Two capacitances of roughly 20 pF each, measured against an earthed metal foil, give a pressure gauge its signal; this piece provides both, and one must change more than the other as the foil bows. The foil is 32 mm free and moves 0.032 mm at its centre at full scale. Up to 140 kPa may press it on the piece, which must stop it while one capacitance stays usable. Measured from the foil, a seat of 32 mm bore lies 3.0 mm up in a 35 mm bore, under a 0.1 mm washer of 28 × 34.2 mm; a second washer presses from 6.1 mm up with 180 N. Wires of 0.8 mm come in along the axis at (−5.2, −3.0) and (10.4, −6.0). Clean gas must reach the gap freely. Yearly need: 3,000.

The foil moves most at its centre, so a round land of 16.5 mm faces the centre and a ring land of 21.5 to 27.6 mm surrounds it. On average the foil, which its stiffness keeps flat next to the welded rim, moves 0.85 of its centre travel over the first and 0.33 over the second.

The body is alumina, which insulates and keeps its shape: pressed, fired, then ground where it matters. The lands are metallised 0.01 mm thick. With 0.09 mm of gap the centre has 21 pF; the ring, at 0.12 mm, has 17 pF before edge fields.

The ring lies 0.03 mm back, so an overloaded foil stops on the centre land first. A moat 0.5 mm deep parts the two, and a 1.5 mm vent opens into it.

The nose is 27.6 mm across and centres the washer. Behind it a lip of 34.7 mm, 3 mm thick, takes the clamping force straight through to the seat. Two 0.9 mm holes, metallised inside, carry the wires' signals to the lands.

The part in OpenSCAD (millimetres):

```openscad
// Electrode disc. The two lands of its face carry the electrodes, 0.01 thick. With their fringe fields they have 23 pF each. Here z counts from the centre land, which lies 0.1 above the foil.

$fn = 96;
eps = 0.01;

SEAT_H = 3;
DISC_D = 34.7;
DISC_T = 6;
NOSE_D = 27.6;
RING_STEP = 0.03;  // up to 140 kPa the foil stays off the ring electrode, so overpressure holds the output at its limit
SPOT_D = 16.5;
RING_ELECTRODE_BORE = 21.5;
MOAT_DEPTH = 0.5;
VENT_D = 1.5;
FEED_R = 9;
FEED_ANGLES = [210, 330];
LEAD_HOLE = 0.9;
LEAD_JOG = 3;
LEADS = [[FEED_ANGLES[0], FEED_R - LEAD_JOG], [FEED_ANGLES[1], FEED_R + LEAD_JOG]];  // (angle, radius)

stock = 0;

// A section of (diameter, z) turned about z.
module turned(profile) {
    rotate_extrude()
        polygon([for (p = profile) [p[0] / 2, p[1]]]);
}

module hole(d) {
    translate([0, 0, -stock - eps])
        cylinder(d = d, h = DISC_T + 2 * stock + 2 * eps);
}

difference() {
    turned([
        [0, -stock],
        [SPOT_D, -stock],
        [SPOT_D, MOAT_DEPTH],
        [RING_ELECTRODE_BORE, MOAT_DEPTH],
        [RING_ELECTRODE_BORE, RING_STEP - stock],
        [NOSE_D + 2 * stock, RING_STEP - stock],
        [NOSE_D + 2 * stock, SEAT_H - stock],
        [DISC_D + 2 * stock, SEAT_H - stock],
        [DISC_D + 2 * stock, DISC_T + stock],
        [0, DISC_T + stock]
    ]);

    for (lead = LEADS)
        rotate([0, 0, lead[0]])
            translate([lead[1], 0, 0])
                hole(LEAD_HOLE);

    translate([0, (SPOT_D + RING_ELECTRODE_BORE) / 4, 0])
        hole(VENT_D);
}
```
